Foot of a walking robot of 71 kg with its load. Datum: the ankle centre, 60 mm above the floor, where the pitch and roll axes cross.

- Rubber soles 4 mm thick go underneath. The ground force may act at least 120 mm ahead of the ankle and 80 mm behind it.
- The foot rolls on a cross block 34 mm long, by a 10 mm pin in collar bushes (outside 12, collar 18 × 1 mm) in front and behind. At 17° of roll the block's belly lands flat on the foot 16 mm below the axis.
- The shin's lugs stand 18 to 28 mm to each side. Its front and back faces lie 15 mm from the axis and are solid from 31 mm up. The foot must stop on them at 43° of pitch each way.
- A 14 mm cross shaft sits 54 mm behind and 2 mm above the ankle. Rods load each end with up to 1.9 kN; their joints start 38 mm from the middle.
- Ankle torque: 120 N m peak.
- 60 a year.

I mill the foot from one block of 7075, because lugs, stops and sole plates must keep their places under shock.

A 22 mm keel runs lengthwise and passes between the shin's lugs. It carries both roll bores, with a flat saddle between them 16 mm under the axis, and the bore for the rods' shaft, 0.04 mm under its size for a press fit.

Toe and heel plates are 5 mm thick and reach 134 mm forward and 90 mm back. At the front edge 120 N m means 0.9 kN. Where the toe plate leaves its rib it is 81 mm wide: 0.9 kN × 42 mm over 337 mm³ is about 112 MPa, low for this alloy. Between the plates the underside arches up 14 mm, so the foot stands on its ends.

The front lug rises into a horn that meets the shin above its fork when the toe lifts too far; the keel's top does the same behind. Where the shin lands, 32 mm behind the ankle, that top stands 12.4 mm above it: 0.6 mm less would let the foot go to about 44° instead of 43°. Two windows through the keel save weight.

CAD program (CadQuery, mm):

```python
"""Foot. The horn of its front lug and the top of its keel stop it on the shin"""

import math
import cadquery as cq

SHIN = 400
ANKLE_Z = 60  # ankle over the floor
RANGE = {"hip roll": (-20, 40), "hip yaw": (-45, 45), "hip pitch": (-30, 110), "knee": (0, 135), "ankle pitch": (-39, 39),
         "ankle roll": (-15, 15), "shoulder pitch": (-160, 170), "shoulder roll": (-22, 140), "arm yaw": (-150, 150),
         "elbow": (-15, 162), "yaw": (-45, 45), "roll": (-20, 20)}
OVERRUN = {"yaw": 3, "roll": 3, "hip roll": 3, "hip yaw": 3, "hip pitch": 3, "knee": 2.5, "ankle pitch": 4, "ankle roll": 2,
           "elbow": 1}  # from the end of a range to its hard stop
LEAD_IN = 0.5
PRESS = 0.04  # interference of pins, shafts and bushes in aluminium
ANKLE_PIN = 10
HEEL_D = 14
BUSH_WALL = 1
ANKLE_BUSH_SEAT = ANKLE_PIN + 2 * BUSH_WALL + 0.02  # oversize, so that m6 pins run free
HEEL_SEAT = HEEL_D - PRESS
END_PLAY = 0.1
CROSS = 34
LUG_T = 10
CLEVIS, CLEVIS_ROOF = CROSS + 2 * (BUSH_WALL + END_PLAY), 31
HEEL = (54, 2)  # heel shaft from the ankle: y, z
SADDLE = 16
SOLE_T, FOOT_T, KEEL_W = 4, 5, 22
TOE_PLAN = [(-24, -134, 12), (24, -134, 12), (40, -112, 16), (42, -52, 30), (30, -28, 10), (-30, -28, 10), (-42, -52, 30), (-40, -112, 16)]
HEEL_PLAN = [(-24, 28, 3), (24, 28, 3), (30, 90, 20), (-30, 90, 20)]


def polar(r, degrees, x=0, y=0):
    return x + r * math.cos(math.radians(degrees)), y + r * math.sin(math.radians(degrees))


def outline(workplane, points):
    """A polygon of (u, v) or (u, v, corner radius)."""
    corners = []
    for k, point in enumerate(points):
        p = cq.Vector(*point[:2])
        a, b = ((cq.Vector(*points[i % len(points)][:2]) - p).normalized() for i in (k - 1, k + 1))
        r, half = point[2] if len(point) > 2 else 0, math.acos(max(-1, a.dot(b))) / 2
        corner = [p + a * (r / math.tan(half)), p + (a + b).normalized() * (r / math.sin(half) - r), p + b * (r / math.tan(half))] if r else [p]
        corners.append([(q.x, q.y) for q in corner])
    wire = workplane.moveTo(*corners[0][-1])
    for corner in corners[1:] + corners[:1]:
        wire = wire.lineTo(*corner[0])
        if len(corner) == 3:
            wire = wire.threePointArc(*corner[1:])
    return wire.close()


def tangent(first, second):
    """The direction in which a belt's run from one wheel to the next faces."""
    (u0, v0, r0), (u1, v1, r1) = first, second
    return math.degrees(math.atan2(v1 - v0, u1 - u0) - math.acos((r0 - r1) / math.hypot(u1 - u0, v1 - v0)))


def both_sides(points):
    return points + [(-p[0], *p[1:]) for p in reversed(points)]


def pad(axis, start, end, points):
    """Extrudes an outline along x or z; its u and v are the other two of x, y, z."""
    workplane = cq.Workplane({"x": "YZ", "z": "XY"}[axis]).workplane(offset=start)
    return outline(workplane, points).extrude(end - start)


def seat(plane, d, depth, lead=LEAD_IN):
    """A bore with a lead-in, along the plane's Y."""
    return (
        cq.Workplane(plane)
        .polyline([(0, 0), (d / 2 + lead, 0), (d / 2, lead), (d / 2, depth), (0, depth)])
        .close()
        .revolve(360, (0, 0, 0), (0, 1, 0))
    )


SHIN_HOLLOW = (-136, -275, -120)
SHIN_END = (0, -SHIN, 15)


def toe_stop(height):
    """The point of the foot that meets the shin's front at this height over the ankle, with the toe raised past its range."""
    facing = tangent(SHIN_HOLLOW, SHIN_END) + RANGE["ankle pitch"][1] + OVERRUN["ankle pitch"]
    return polar(height, facing - 90, *polar(SHIN_END[2], facing))


under, horn = SOLE_T - ANKLE_Z, toe_stop(CLEVIS_ROOF + 5)
top, gap, w, lug, front = under + FOOT_T, CLEVIS / 2, KEEL_W / 2, HEEL_D / 2 + 4.5, round(horn[0]) - 2

foot = pad("x", -40, 40, [
    (-106, under), (-28, under), (-14, -42, 16), (14, -42, 16), (28, under), (92, under), (92, -42), (HEEL[0] + lug, -33, 8.5), (HEEL[0] + lug, HEEL[1] + lug, lug),
    (gap, 11.9, 1.5), (gap, -SADDLE, 6.5), (-gap, -SADDLE, 6.5), (-gap, 10, 1), (*toe_stop(CLEVIS_ROOF - 3.5), 6.5), horn, (front, horn[1]), (front, -23, 8.5),  # 11.9 sets the stop behind
    (-92, top, 30), (-106, top)])
foot = foot.intersect(pad("z", under, 20, both_sides([(34, -106), (34, -90, 20), (w, -33, 20), (w, 54, 8.5), (26, 60, 5), (28, 88, 18)])))
for s in (-1, 1):
    foot = foot.cut(cq.Workplane("XY").box(40 - w, 120, 44, centered=(True, False, False)).translate((s * (40 + w) / 2, -50, -24)))
for plan in (TOE_PLAN, HEEL_PLAN):
    foot = foot.union(pad("z", under, top, plan))
foot = foot.cut(seat(cq.Plane((0, front, 0), (1, 0, 0), (0, 0, 1)), ANKLE_BUSH_SEAT, gap + LUG_T + 2 - front))
foot = foot.cut(seat(cq.Plane((w, *HEEL), (0, 1, 0), (0, 0, 1)), HEEL_SEAT, KEEL_W))
for window in ([(26, -12, 6.5), (26, -36, 6.5), (37, -47, 6.5), (53, -47, 6.5), (56, -12, 6.5)], [(-27, -27, 6.2), (-71, -48, 6.2), (-33, -48, 6.2)]):
    foot = foot.cut(pad("x", -40, 40, window))

result = foot
```
